Each of a drone's four motors sits in an open round pod, and this cap covers the gap between the two. It is the most visible trim on the product and should look like metal. Datum: the rotor axis, z = 0 at the arm's underside, −x toward the arm's hinge, in mm.

- Pod: 22 outside, about 19.7 inside, rim at z = 15. Its outer side is open over ±50° from z = 5 upward.
- Motor: spins; 18.5 across up to z = 16.2, then tapers to 14 across at z = 18.8.
- Propeller hub: a spinning disc, 14.2 across, from z = 19.4 up.
- The arm's top is at z = 14, with a hole for one 1.7 mm screw at x = −15. Between its 45° chamfers the top is flat over 13.6 on the front arms and 6.6 on the rear ones.
- Cooling air must get in above the motor and out at the pod's open side.
- No load but handling; the motor shakes it at up to 160 Hz.
- 240,000 a year.

A metal look at 240,000 a year points to moulded ABS with chrome plating, since ABS plates well. A pressed metal cap would need separate work for the tab and skirt.

The cap is a shallow cone about 1.1 mm thick that follows the motor's taper at roughly 0.5 mm. Its 15.2 mm opening leaves 0.5 mm round the hub. Six curved slots, 1 mm wide, let air in over the motor.

On the pod's open side a skirt hangs down to z = 8.8. It closes the upper part of the opening and leaves 3.8 mm below it for the air to leave.

One screw is enough, because the rim sits on the pod and a tab, 8.8 mm wide and 1.3 mm thick, lies on the arm. On the rear arms the tab overhangs the 6.6 mm flat by 1.1 mm on each side; this lip shows, but the screw's 3.2 mm head still clamps the tab over the flat. Two small ribs beside the screw stiffen the step between tab and cone.

The part in CadQuery (millimetres):

```python
"""Motor cap."""

import math
import cadquery as cq

SIDES = (1, -1)
DRAFT = 0.6
CLEAR = 1.9
ARM_H = 14
POD = 22
POD_H = 15
POD_WINDOW = (5, 8.8, 50)
CAP_R = POD / 2 - 0.15
CAP_SCREW = 15
CAP_TAB = (17.6, 4.4, 1.3)
HUB_D = 14.2


def polar(r, angle):
    return (r * math.cos(math.radians(angle)), r * math.sin(math.radians(angle)))


def sector(a, b, r):
    return [(0, 0), *(polar(r, a + (b - a) * k / 3) for k in range(4))]


def block(x0, x1, y0, y1, z0, h, draft=DRAFT, r=0):
    """A block on z0 that narrows by the draft on the way up."""
    outline = cq.Sketch().rect(x1 - x0, y1 - y0)
    if r:
        outline = outline.vertices().fillet(r)
    return (
        cq.Workplane("XY", origin=((x0 + x1) / 2, (y0 + y1) / 2, z0))
        .placeSketch(outline)
        .extrude(h, taper=draft)
    )


def spun(profile):
    """Revolves a profile of (radius, z) about z."""
    return cq.Workplane("XZ").polyline(profile).close().revolve(360, (0, 0), (0, 1))


def make_motor_cap():
    """On the rotor axis, with the arm's underside at z = 0."""
    r, (reach, half, t) = CAP_R, CAP_TAB
    window = (
        cq.Workplane(cq.Plane((0, 0, POD_H), (1, 0, 0), (0, 0, -1)))
        .polyline(sector(-POD_WINDOW[2] + 0.6, POD_WINDOW[2] - 0.6, 14))
        .close()
        .extrude(POD_H - POD_WINDOW[1], taper=DRAFT)
    )
    skirt = spun([(r - 1.1, POD_H), (r - 1.05, POD_WINDOW[1]), (r - 0.07, POD_WINDOW[1]), (r, POD_H)]).intersect(window)

    p = spun([
        (r, POD_H),
        (r - 0.1, POD_H + 2),
        (8.2, POD_H + 5),
        (HUB_D / 2 + 0.5, POD_H + 5),
        (HUB_D / 2 + 0.5, POD_H + 3.9),
        (r - 1.15, POD_H + 1.5),
        (r - 1.1, POD_H),
    ])
    p = p.union(skirt)
    tab = block(-reach, -POD / 2 - 0.1, -half, half, ARM_H, t, r=1.2)
    bridge = block(-POD / 2 - 2.1, -r + 1, -3.2, 3.2, POD_H, 1.6, draft=8)
    p = p.union(bridge).union(tab)
    for s in SIDES:  # a rib on each side of the screw
        rib = (
            cq.Workplane("XZ", origin=(0, s * 3.4, 0))
            .polyline([
                (-CAP_SCREW - 1, POD_H),
                (-r + 1.2, POD_H),
                (-r + 1.2, POD_H + 1.8),
                (-POD / 2 - 1, POD_H + 1.8),
                (-CAP_SCREW - 1, POD_H + 0.5),
            ])
            .close()
            .extrude(0.5, both=True)
        )
        p = p.union(rib)

    c, n = polar(1, 13)
    slot = (
        cq.Workplane("XY", origin=(0, 0, POD_H + 1))
        .moveTo(*polar(9.6, -13))
        .threePointArc((9.6, 0), polar(9.6, 13))
        .threePointArc((9.1 * c - 0.5 * n, 9.1 * n + 0.5 * c), polar(8.6, 13))
        .threePointArc((8.6, 0), polar(8.6, -13))
        .threePointArc((9.1 * c - 0.5 * n, -9.1 * n - 0.5 * c), polar(9.6, -13))
        .close()
        .extrude(5)
    )
    for k in range(6):
        p = p.cut(slot.rotate((0, 0, 0), (0, 0, 1), 60 * k))

    screw = cq.Workplane("XY", origin=(-CAP_SCREW, 0, ARM_H)).circle(CLEAR / 2).extrude(POD_H + 2 - ARM_H)
    return p.cut(screw)


result = make_motor_cap()
```
